Below the lower doors of a robot's locker cabinet, a strip of the side, at knee height, is still open and shows the frame and its screws. The part wanted closes it and takes the knocks of knees and trolleys. Measured from the middle of the opening's lower edge, the opening is 648 mm wide with R33 lower corners, and the doors' lower edges run 90 mm up. The doors' faces stand 26 mm in front of a steel plate, and the new face should be flush with them. Two spacers, 200 mm to each side and 55 mm up, will be glued to its inner face and screwed from behind. Gaps to doors and cabinet should match, at about 3 mm. It is wiped daily, and 200 are made a year.

With 3 mm all round, the outline is 642 x 84 mm. The lower corners get R30, which keeps the gap even round the opening's R33. The upper corners have R8.

A flat sheet would show its cut edge and bend when knocked, so I make a shallow dish 19 mm deep. Its sides stiffen the face, and its rim stops 7 mm short of the steel plate, clear of screw heads there. The front edges have R6, so there is nothing sharp at knee height.

The material is ABS, formed from 3 mm sheet in a hollow tool with 1.5° of draft and then sawn to height. That suits 200 a year and gives a coloured surface without paint. The sheet stretches to about 1.5 times its area, which leaves the drawn wall of 2 mm on average, and less at the front edges. There are no holes: the glued spacers hold it from behind, and the outer face stays plain to wipe.

CAD program (CadQuery, mm):

```python
"""Sill. x runs along the opening from its middle, y up and z outward.

The opening's lower edge lies at y = 435, and the steel plate at z = -7.
"""

import math
import cadquery as cq

DRAFT = 1.5
LEAN = math.tan(math.radians(DRAFT))
SKIN = 2  # wall
DOOR_W = 319.5
DOOR_T = 19
DOOR_GAP = 3
DOOR_CORNER = 8
DOOR_EDGE = 6
HINGE_IN = 10
HINGE_Y = DOOR_W + DOOR_GAP / 2 - HINGE_IN
SILL_LOW = 438
SILL_TOP = 522
SILL_R = 30


def sill_body(wall=0, past=0):
    """A shallow formed panel: its rim lies on z = 0, its face on DOOR_T."""
    half = HINGE_Y + HINGE_IN

    def section(z):
        inset = wall + z * LEAN
        return (
            cq.Sketch()
            .rect(2 * (half - inset), SILL_TOP - SILL_LOW - 2 * inset)
            .vertices("<Y")
            .fillet(SILL_R - inset)
            .reset()
            .vertices(">Y")
            .fillet(DOOR_CORNER - inset)
            .reset()
            .moved(cq.Location((0, 0, z)))
        )

    return (
        cq.Workplane("XY", origin=(0, (SILL_LOW + SILL_TOP) / 2, 0))
        .placeSketch(section(-past), section(DOOR_T - wall))
        .loft(ruled=True)
        .faces(">Z")
        .edges()
        .fillet(DOOR_EDGE - wall)
    )


result = sill_body().cut(sill_body(SKIN, 1))
```
